At the far end of a truck's drive shaft, this part carries the last cross joint and turns a hydraulic pump. Distances are from the joint's centre.

- Pump shaft: SAE J744 19-4, 11 teeth, 16/32 pitch, 30° flanks, teeth up to 2.494 mm thick. Its end moves between 27.7 and 32.5 mm away as the engine shakes, and the teeth slide under load. At least 16 mm must stay engaged.
- The pump's face comes as near as 59.7 mm.
- Two opposite bearing cups, 25.026 to 25.035 mm across, reach from 14.3 to 31.5 mm out and must not turn. A 28.5 mm snap ring on each pushes outward on a face 21.5 mm out.
- The cross, 56 mm over its tips, enters before the cups.
- The facing yoke's ears, 34 mm wide, reach 33 mm out and 17 mm past the centre; they swing 20°.
- Peak torque: 135 N m.
- Quantity: 10,000 a year.

Teeth that slide under load wear, so this yoke needs a steel that hardens. It is forged in 42CrMo4 and its spline is induction hardened. The cup bores are honed afterwards, to correct what the heat moves.

The bore runs right through to the crotch, so the spline can be broached in one pass. The hub ends 52 mm from the joint's centre, over 7 mm short of the pump at its nearest. With the pump shaft furthest out, 18 mm of teeth still engage. The tooth spaces are 2.55 mm wide against a 2.494 mm tooth, which leaves some room for distortion in hardening.

The nose is 30 mm across, so 5.2 mm of wall remains outside the spaces. A 20.4 mm chamfered mouth leads the pump shaft in. A 26 mm deep crotch gives the facing ears about 27° of swing. A bead runs round the hub, and a round pad stands on each side.

The part in build123d (millimetres):

```python
"""Hub yoke."""

import math
from build123d import *

DRAFT = 5
EDGE_R = 2
STOCK, DOME, DOME_R = 1.5, 3.8, 36  # machined away: on a face, and on a stub's domed end
CUP_D = 25
EAR_R, EAR_OUT, EAR_L, EAR_EDGE, CROWN = 17, 33, 18, 3, 2.7
EAR_IN, SEAT_DEEP, SEAT_R = 21.5, 17, 2  # milled seats of the snap rings
SEAT_TOP = 14.5  # above this an ear's tip is bevelled inside, for the cross to tilt past
BORE_TO, BORE_LEAD = 31, 30  # from here outward a cone of so many degrees a side leads the cup in
FORK_IN, CROTCH, CROTCH_R = 19, 26, 15
HUB_END, NOSE_D, NOSE_L, BEAD_D, BEAD_W = 52, 30, 8, 36, 4.5
NOSE_EDGE, NOSE_ROOT, MOUTH_D, MOUTH_L = 0.8, 1, 20.4, 1.3
HUB_SHOULDER = [(23, 32.5, 17, 3.5, 3.5), (27.5, 31, 17, 4, 5), (31.5, 28, 17, 5, 7), (35, 23.5, 16.5, 5.5, 10),
                (38, 19, 16, 5.5, 12.5), (40.5, 16.5, 16, 5, 14), (43, 16.5, 16, 5, 14)]
PAD_D, PAD_AT, PAD_FROM, PAD_OUT, PAD_CORNER, PAD_EDGE = 18, 31.5, 29, 19, 4, 1.5  # a round pad on each side
TEETH, PITCH, FLANK, MINOR_D, MAJOR_D, SPACE = 11, 16, 30, 16, 19.6, 2.55  # ANSI B92.1 side fit, slides on an SAE J744 19-4 pump shaft
PITCH_D = TEETH * 25.4 / PITCH
SLOPE = math.tan(math.radians(DRAFT))
ARMS = [Rot(0, 90, 0), Rot(0, -90, 0), Rot(90, 0, 0), Rot(-90, 0, 0)]  # of a cross


def polar(r, angle):
    return r * math.cos(math.radians(angle)), r * math.sin(math.radians(angle))


def turned(*points):
    """A solid of revolution about z, from (radius, z) points; a third number rounds that corner."""
    with BuildPart(mode=Mode.PRIVATE) as solid:
        with BuildSketch(Plane.XZ):
            Polygon(*(p[:2] for p in points), align=None)
            for r, z, corner in (p for p in points if len(p) == 3):
                fillet(vertices().sort_by_distance((r, z))[0], corner)
        revolve()
    return solid.part


def section(depth, wide, thick, crown, corner):
    """Across a fork: flat toward the dies, crowned at the parting for draft."""
    with BuildSketch(Plane.XY.offset(-depth), mode=Mode.PRIVATE) as cut:
        with BuildLine():
            right = ThreePointArc((wide - crown, -thick), (wide, 0), (wide - crown, thick))
            left = ThreePointArc((crown - wide, thick), (-wide, 0), (crown - wide, -thick))
            Line(right @ 1, left @ 0)
            Line(left @ 1, right @ 0)
        make_face()
        fillet(cut.vertices(), corner)
    return cut.sketch


def forged_fork(shoulder, ring_d, ring_w, ring_end, stub_d, stub_end):
    """Two ears on x, a shoulder, a raised ring and a stub down z; the dies part on y = 0."""
    ears = section(0, EAR_OUT, EAR_R, CROWN, EAR_EDGE)
    with BuildPart(mode=Mode.PRIVATE) as fork:
        loft([section(EAR_L, EAR_OUT, EAR_R, CROWN, EAR_EDGE), *(section(*row) for row in shoulder)])
        extrude(ears, -EAR_L)
        revolve(split(ears, Plane.ZX, mode=Mode.PRIVATE).faces(), Axis.X, 180)
        for y in (-EAR_OUT, 0, EAR_OUT):
            flare = abs(y) * SLOPE
            with BuildSketch(Plane.XZ.offset(y)), Locations((0, CROTCH)):
                RectangleRounded(2 * (FORK_IN + flare), 2 * (2 * CROTCH + flare), CROTCH_R + flare)
        loft(ruled=True, mode=Mode.SUBTRACT)
        fillet(fork.edges(Select.NEW), EDGE_R)
        r, stub, end = ring_d / 2, stub_d / 2 + STOCK, stub_end + DOME
        add(turned((0, ring_w - ring_end + r / 2), (r, ring_w - ring_end - 0.5, EDGE_R), (r, -ring_end - 0.5, EDGE_R), (stub, -ring_end - 2 * STOCK, EDGE_R),
                   (stub, -stub_end - 0.5, EDGE_R), (0.4 * stub, -end, DOME_R), (0, -end)))
    return fork.part


def ear_cuts():
    """Seats for the snap rings, and both cup bores in line with their lead-ins."""
    r, flare = CUP_D / 2, STOCK + CROWN
    mouth = [(r, BORE_TO), (r + flare * math.tan(math.radians(BORE_LEAD)), BORE_TO + flare), (0, BORE_TO + flare)]
    with BuildPart(mode=Mode.PRIVATE) as cuts:
        with BuildSketch(Plane.XZ):
            side = [(EAR_IN, -SEAT_DEEP), (EAR_IN, SEAT_TOP), (EAR_IN + EAR_R, SEAT_TOP + EAR_R)]
            Polygon(*side, *((-x, z) for x, z in side[::-1]), align=None)
            fillet(vertices().group_by(Axis.Y)[0], SEAT_R)
        extrude(amount=EAR_OUT, both=True)
        add(ARMS[0] * turned(*mouth, *((x, -z) for x, z in mouth[::-1])))
    return cuts.part


def spline_flank(side, turn=0):
    """Ten points on the involute flank of one tooth space, from inside the bore to the major diameter."""
    pressure, start, points = math.radians(FLANK), MINOR_D - 0.2, []
    for d in (start + (MAJOR_D - start) * k / 9 for k in range(10)):
        angle = math.acos(PITCH_D * math.cos(pressure) / d)
        half_space = SPACE / PITCH_D + math.tan(pressure) - pressure - math.tan(angle) + angle
        points.append(polar(d / 2, turn + side * math.degrees(half_space)))
    return points


def hub_forging():
    with BuildPart(mode=Mode.PRIVATE) as forging:
        add(forged_fork(HUB_SHOULDER, BEAD_D, BEAD_W, HUB_END - NOSE_L, NOSE_D, HUB_END))
        with BuildPart() as pads:
            with BuildSketch(Plane.XZ):
                with Locations((0, -PAD_AT)):
                    Circle(PAD_D / 2 + PAD_OUT * SLOPE)
                Rectangle(2 * PAD_D, 2 * (PAD_FROM - PAD_OUT * SLOPE), mode=Mode.SUBTRACT)
                fillet(vertices(), PAD_CORNER)
            extrude(amount=PAD_OUT, both=True, taper=DRAFT)
            fillet(pads.faces().filter_by(Plane.XZ).edges(), PAD_EDGE)
    return forging.part


r, step = NOSE_D / 2, HUB_END - NOSE_L
with BuildSketch() as space:
    with BuildLine():
        left, right = Spline(spline_flank(1)), Spline(spline_flank(-1))
        Line(left @ 0, right @ 0)
        RadiusArc(left @ 1, right @ 1, MAJOR_D / 2)
    make_face()
with BuildPart() as yoke:
    add(hub_forging())
    add(turned((BEAD_D, -step), (r, -step, NOSE_ROOT), (r, NOSE_EDGE - HUB_END), (r - NOSE_EDGE, -HUB_END), (MOUTH_D / 2, -HUB_END), (MINOR_D / 2, MOUTH_L - HUB_END),
               (MINOR_D / 2, 0), (0, 0), (0, -2 * HUB_END), (BEAD_D, -2 * HUB_END)), mode=Mode.SUBTRACT)
    with BuildSketch(), PolarLocations(0, TEETH):
        add(space.sketch)
    extrude(amount=-HUB_END, mode=Mode.SUBTRACT)
    add(ear_cuts(), mode=Mode.SUBTRACT)

result = yoke.part
```
